- Rear half of the hand control for a patient lift. Between uses it hangs on the lift's handrail.
- Datum: the top of the joint face with the front half.
- The front half's outline is 190 mm long. It is 50 mm wide at 50 mm below the top and narrows to a round lower end.
- The front half takes 2.9 mm thread-forming screws, 9.5 mm long, at 62 and 150 mm below the top.
- A 4 mm cord leaves at the bottom, centred on the joint, with a cable tie inside it.
- The rail is level and covered in soft foam, 33 mm outside.
- It should go on and off with one hand and stay put when the lift rolls.
- Light knocks, daily wiping. 60 a year, with no money for a mould.

With no mould to pay for, this half is printed from PA12 powder. The process needs no draft and lets the hanging hook grow straight out of the shell.

The shell has a 2 mm wall and is 11 mm deep, with edges that round into the palm. The hook is 4 mm thick and 18 mm wide, and its inside radius of 16.3 mm just touches the foam. It passes over the rail, and its round tip is centred 35° below the far side's widest point. That leaves a mouth of 29.5 mm, so hook and foam must give about 3.5 mm to let go, and rolling does not shake it off. A small web braces its root.

Two 9 mm posts take the screws. Each has a 3.3 mm hole and a 6.2 mm recess that leaves 3 mm under the head, so 6.5 mm of thread reaches the front half. Half of a 4.4 mm cord hole lies in the lower end.

The part in build123d (millimetres):

```python
"""Handset back."""

import math
from build123d import *

def tan(degrees):
    return math.tan(math.radians(degrees))


GRIP_D = 33
HANDSET_TOP = 30
HANDSET_HALF_T = 11
HANDSET_WALL = 2
HANDSET_EDGE = [(0, 0), (15, -4), (23, -18), (25, -50), (23, -100), (18, -150), (11, -182), (0, -190)]
HANDSET_SCREWS = (-62, -150)
FOOT = (Align.CENTER, Align.CENTER, Align.MIN)


def drilled(at, way, d, depth, point=False):
    """A hole from a point on a face, ending flat or in the drill's point."""
    with Locations(Plane(at, z_dir=way)):
        Cylinder(d / 2, depth, align=FOOT, mode=Mode.SUBTRACT)
        if point:
            with Locations((0, 0, depth)):
                Cone(d / 2, 0, d / 2 / tan(59), align=FOOT, mode=Mode.SUBTRACT)


def rounded(*corners):
    """A polygon of (x, y) or (x, y, radius)."""
    with BuildSketch() as outline:
        with BuildLine():
            Polyline([c[:2] for c in corners], close=True)
        make_face()
        for x, y, r in (c for c in corners if len(c) > 2):
            fillet(outline.vertices().sort_by_distance((x, y, 0))[0], r)
    return outline.sketch


def handset_outline(inset):
    top, end = HANDSET_EDGE[0][1], HANDSET_EDGE[-1][1]
    squeeze = lambda x, y: (x * (1 - inset / (10 + 0.6 * x)), top - inset + (y - top) * (1 - 2 * inset / (top - end)))
    half = [squeeze(x, y) for x, y in HANDSET_EDGE]
    with BuildSketch() as outline:
        with BuildLine():
            Spline(half, tangents=[(1, 0), (-1, 0)], tangent_scalars=(1, 1))
            mirror(about=Plane.YZ)
        make_face()
    return outline.sketch


def handset_shell():
    """One half, open toward -z."""
    with BuildPart() as shell:
        for inset, mode in ((0, Mode.ADD), (HANDSET_WALL, Mode.SUBTRACT)):
            deep = HANDSET_HALF_T - inset
            loft([Plane.XY.offset(f * deep) * handset_outline(inset + step) for f, step in ((0, 0), (0.4, 0.3), (0.75, 1.5), (1, 4))], mode=mode)
        with Locations([(0, y, 0) for y in HANDSET_SCREWS]):
            Cylinder(4.5, HANDSET_HALF_T - 1, align=FOOT)
        drilled((0, HANDSET_EDGE[-1][1] - 1, 0), (0, 1, 0), 4.4, 10)
    return shell.part


hook = CenterArc((0, 0), GRIP_D / 2 + 1.8, -35, 205)
with BuildPart() as back:
    add(handset_shell())
    with BuildSketch(Plane((0, -HANDSET_TOP, HANDSET_HALF_T + GRIP_D / 2), x_dir=(0, 0, 1), z_dir=(-1, 0, 0))):  # hook over the grip
        SlotArc(hook, 4)
        add(rounded((-GRIP_D / 2 - 1, 3), (-10, 16), (-GRIP_D / 2 - 1, 19)))
    extrude(amount=9, both=True)
    for y in HANDSET_SCREWS:
        drilled((0, y, 0), (0, 0, 1), 3.3, HANDSET_HALF_T)
        drilled((0, y, 3), (0, 0, 1), 6.2, HANDSET_HALF_T)

result = back.part
```
